In a robot vacuum's brush gearbox, one gear bridges the distance between the reduction gear and the brush's own gear.

- It runs on a fixed 2 mm steel pin between thrust faces 5.5 mm apart; each face is 4.6 mm across.
- Driver: acetal, module 0.6, 12 teeth, shift +0.3, centre 14.4 mm away.
- Driven gear: acetal, module 0.6, 22 teeth, shift +0.3, centre 17.4 mm away, 5.3 mm wide.
- The case wall is 11.7 mm from the pin's axis.
- The driven gear takes 0.04 N·m at 1,200 rpm, with peaks of 0.15 N·m. At the peak the pin sees up to 50 N.
- Light grease, closed case. Yearly need: 200,000.

The two centre distances leave one answer: 36 teeth of module 0.6 with a shift of −0.3. The tip radius is then 11.2 mm, which clears the wall by 0.5 mm. Both partners are acetal, so I mould this one in nylon.

It is 5.3 mm wide, like the gear it drives. The peak tooth force is 0.15/0.0066 = 23 N, about 20 MPa at the root with a form factor of 0.35. The 2.2 mm bore carries 50/(2 × 5.3) = 4.7 MPa at that peak.

A solid disc this thick would sink and shrink unevenly, and the teeth would go out of round. Rings cored from both faces leave a 6 mm hub, a 1.8 mm web in the middle and a rim just under 2 mm thick below the teeth.

The gate needs a place where its stub rubs on nothing. A 2.4 mm pip stands on the web, 3.8 mm from the axis, so it begins 2.6 mm out, beyond the thrust face's 2.3 mm radius.

The model, in CadQuery:

```python
"""Idler gear."""

import math
import cadquery as cq


def step(start, length, angle):
    """The point that lies at this distance and angle from another."""
    return start[0] + length * math.cos(math.radians(angle)), start[1] + length * math.sin(math.radians(angle))


THIN = 2
FINE_DRAFT = 0.6
GATE_PAD = 2.4  # a pip on a gear's web, clear of its running faces, that takes the gate
RUN = 0.2
PRESSURE, BACKLASH = 20, 0.06
GEAR_PIN = (2, 14)
IDLER = (0.6, 36, -0.3)
IDLER_GATE = (3.8, 0)
GEAR_HIGH = 11.3
ROLLER_GEAR_LOW = 6


def turned(profile):
    """A profile of (radius, z) corners, revolved about an upright axis."""
    ring = cq.Workplane("XZ").polyline(profile).close().revolve(360, (0, 0, 0), (0, 1, 0))
    return ring.rotate((0, 0, 0), (0, 0, 1), 97)


def spur(gear, z0, z1):
    """Involute spur teeth; one of them points along x."""
    module, count, shift = gear
    pressure, pitch = math.radians(PRESSURE), module * count / 2
    base, root, tip = pitch * math.cos(pressure), pitch - module * (1.25 - shift), tip_radius(gear)
    involute = lambda angle: math.tan(angle) - angle
    half = (module * (math.pi / 2 + 2 * shift * math.tan(pressure)) - BACKLASH) / 2 / pitch + involute(pressure)
    low = max(root, base)
    middle = 0.6 * low + 0.4 * tip
    at = lambda r, k, side: step((0, 0), r, 360 * k / count + side * math.degrees(half - involute(math.acos(min(base / r, 1)))))
    profile = cq.Workplane("XY", origin=(0, 0, z0)).moveTo(*at(root, count - 1, 1))
    for k in range(count):
        profile = (
            profile.lineTo(*at(root, k, -1))
            .lineTo(*at(low, k, -1))
            .threePointArc(at(middle, k, -1), at(tip, k, -1))
            .lineTo(*at(tip, k, 1))
            .threePointArc(at(middle, k, 1), at(low, k, 1))
            .lineTo(*at(root, k, 1))
        )
    return profile.close().extrude(z1 - z0)


def tip_radius(gear):
    module, count, shift = gear
    return module * (count / 2 + shift + (0.9 if shift > 0 else 1))


def web_cores(inner, outer, z0, z1):
    """Rings cored from both faces, which leave a web in the middle."""
    middle = (z0 + z1) / 2
    return [turned([(inner, z), (outer, z), (outer - 0.1, web), (inner + 0.1, web)]) for z, web in ((z0, middle - 0.9), (z1, middle + 0.9))]


pin_hole = (
    cq.Workplane("XY", origin=(0, 0, ROLLER_GEAR_LOW - 1))
    .circle((GEAR_PIN[0] + RUN) / 2)
    .extrude(GEAR_HIGH - ROLLER_GEAR_LOW + 2)
)
gear = spur(IDLER, ROLLER_GEAR_LOW, GEAR_HIGH).cut(pin_hole)
for core in web_cores(3, 8, ROLLER_GEAR_LOW, GEAR_HIGH):
    gear = gear.cut(core)

gate = cq.Solid.makeCone(
    GATE_PAD / 2,
    GATE_PAD / 2 + THIN * math.tan(math.radians(FINE_DRAFT)),
    THIN,
    cq.Vector(*IDLER_GATE, ROLLER_GEAR_LOW),
    cq.Vector(0, 0, 1),
)
result = gear.union(cq.Workplane(obj=gate))
```
